A delivery robot's cabinet needs a floor and a roof between side walls whose inner faces lie 298.8 mm from the middle, with the front and back sheets' inner faces at 198.8 mm; door stops fill the front corners to 22.4 mm behind the outer front face, which is at 200 mm. The floor carries 250 N of crates that slide out forward, rests on steel tubes with gaps of up to 75 mm, takes M6 screws at x ±282, y ±100, and must let a screwdriver through at x ±120, y −55 and 155 (y to the rear); the roof carries a covering tray with M5 studs at those same ±282, ±100 places. With one of each per robot, 120 are needed a year, for indoor use.

Floor and roof fill the same outline and have fixings at the same places, so one piece serves as both: upright as the floor, turned over as the roof.

It is 1.2 mm DC01, laser cut and folded. The tubes carry the floor every 105 mm or closer, so it needs no ribs. Three edges turn up 15 mm, which gives laps for spot welding to the side and back walls. The side flanges start just behind the door stops. The front edge stays flat, so that crates slide out.

The four outer holes are 6.6 mm. They suit the floor's M6 screws, and the roof's M5 studs with washers. Four holes of 14 mm let the driver through; in the floor they are plugged, and in the roof the tray covers them.

CAD program (CadQuery, mm):

```python
"""Cabinet deck. The floor, and turned over the roof."""

import cadquery as cq

CLEAR = {3: 3.4, 4: 4.5, 5: 5.5, 6: 6.6, 8: 9, 10: 11}  # clearance holes, ISO 273 medium
CAB_W = 600
CAB_D = 400
SHEET = 1.2
STOP_DEPTH = 21.2
DECK_FLANGE = 15
DECK_BOLT_Y = 100
HATCH_D = 14
LEG_X = (175, 282)
BASE_Y = 50
POST_PITCH = (240, 210)
FACE_Y, BACK_Y = -CAB_D / 2, CAB_D / 2
BEND = 2 * SHEET


def fold(plane, reach, length):
    """Bent sheet: runs out from the plane's origin to reach, turns up into a flange, and is extruded by length."""
    return (
        plane.moveTo(0, 0)
        .lineTo(reach - BEND, 0)
        .tangentArcPoint((reach, BEND), relative=False)
        .lineTo(reach, DECK_FLANGE)
        .lineTo(reach - SHEET, DECK_FLANGE)
        .lineTo(reach - SHEET, BEND)
        .tangentArcPoint((reach - BEND, SHEET), relative=False)
        .lineTo(0, SHEET)
        .close()
        .extrude(length)
    )


half, back = CAB_W / 2 - SHEET, BACK_Y - SHEET
side_start, side_end = FACE_Y + STOP_DEPTH + 3, back - 2 * BEND
rear_end = half - 2 * BEND

floor = (
    cq.Workplane("XY", origin=(0, -SHEET, 0))
    .rect(2 * (half - BEND), 2 * back - BEND)
    .extrude(SHEET)
    .edges("|Z")
    .fillet(1)
)
side = fold(cq.Workplane("XZ", origin=(0, side_end, 0)), half, side_end - side_start)
rear = fold(cq.Workplane("YZ", origin=(-rear_end, 0, 0)), back, 2 * rear_end)

deck = (
    floor.union(side)
    .union(side.mirror("YZ"))
    .union(rear)
    .copyWorkplane(cq.Workplane("XY", origin=(0, 0, SHEET)))
    .rarray(2 * LEG_X[1], 2 * DECK_BOLT_Y, 2, 2)
    .hole(CLEAR[6])
    .copyWorkplane(cq.Workplane("XY", origin=(0, BASE_Y, SHEET)))
    .rarray(*POST_PITCH, 2, 2)
    .hole(HATCH_D)  # a driver reaches the coupling's screws here
)

result = deck
```
